- An earthing switch has three sets of blades on one shaft. This part connects one set to the next, so that the three phases are shorted together.
- Datum: the middle set's centre plane. Its outer face is 9 away; the next set's near face is 201 away.
- An M10 rod passes through all three sets, 55 from the shaft's axis, and draws them together endwise. The part sits round this rod and keeps the sets apart.
- Room: the flanges of neighbouring bolts begin 29 from the rod's axis, and the shaft's hubs 32.
- Current: 20 kA for 1 s in a fault, none in normal service.
- It swings with the shaft through 90°, in dry indoor air.
- Two to a cell: 600 a year.

The part has to carry fault current and also act as a strut between the blades. A thick copper tube round the clamping rod does both, and the rod's pull makes the contact at its ends.

- **Length:** 201 - 9 = 192, cut square so that the whole ring bears on the blades.
- **Section:** 22 outside and 12 inside give 267 mm². At 20 kA that is 75 A/mm² for the one second.
- **Bore:** 1 clear all round the M10 rod, so the tube slides on freely.
- **Outside:** 11 from the rod's axis, well inside the 29 to the nearest bolt flange.

ETP copper is chosen for its conductivity. Stock tube only needs sawing to length; there are no holes or threads. The ends are tinned, because they are the joints, and the rest stays bare.

The part in FreeCAD (millimetres):

```python
"""Shorting tube. z runs along the rod; z = 0 is the end on the middle set's outer face, 9 from that set's centre plane."""

import FreeCAD as App
import Part
from FreeCAD import Vector

POLE_PITCH = 210  # 12 kV breaker trucks
LUG_T = 8
BLADE_T = 5
BLADE_PACK = LUG_T + 2 * BLADE_T
SHORTING_D = 22
SHORTING_WALL = 5

outside = SHORTING_D
bore = SHORTING_D - 2 * SHORTING_WALL
high = POLE_PITCH - BLADE_PACK

tube = Part.makeCylinder(outside / 2, high)
result = tube.cut(Part.makeCylinder(bore / 2, high))
Part.show(result)
```
